A cross rod ties two upright castings together. At each end an M5 × 30 countersunk screw passes through the casting and into the rod. The casting is 15 mm thick with a plain 5.5 mm hole, so the 90 degree screw head, 11.2 mm across, has nothing to seat in. Design the piece that goes between head and casting.

On one side it rests on a painted aluminium boss about 11 mm across, on the other side on a flat face. The rod's thread is 13 mm deep, and we want at least 10 mm of it used. The head should end flush, since shoes and cables brush past. The only load is the screw's clamping force. Indoor use, with sweat. Quantity: 6,000 a year.

This is a thick countersunk washer. It is turned from free-cutting steel bar, countersunk and parted off in one set-up, then nickel plated against sweat.

The height is 4 mm. The countersink takes 2.85 mm of that and leaves 1.15 mm of straight 5.5 mm bore beneath it, so the head bears on the cone and not on the casting. With 4 mm here and 15 mm in the casting, the 30 mm screw still puts 11 mm into the rod.

The outside is 15 mm, which leaves 1.1 mm of flat rim between the 11.2 mm mouth and the outer chamfer. The outer edge has a 0.8 mm chamfer, so nothing sharp faces the player.

The model, in FreeCAD:

```python
"""Rod cap."""

import FreeCAD as App
import Part
from FreeCAD import Vector

SINK = 11.2
CAP_D, CAP_H = 15, 4
CAP_PROFILE = [(2.75, 0), (CAP_D / 2, 0), (CAP_D / 2, CAP_H - 0.8), (CAP_D / 2 - 0.8, CAP_H), (SINK / 2, CAP_H), (2.75, CAP_H + 2.75 - SINK / 2)]

points = [Vector(x, 0, z) for x, z in CAP_PROFILE]
profile = Part.Face(Part.makePolygon(points + points[:1]))
result = profile.revolve(Vector(0, 0, 0), Vector(0, 0, 1), 360)

Part.show(result)
```
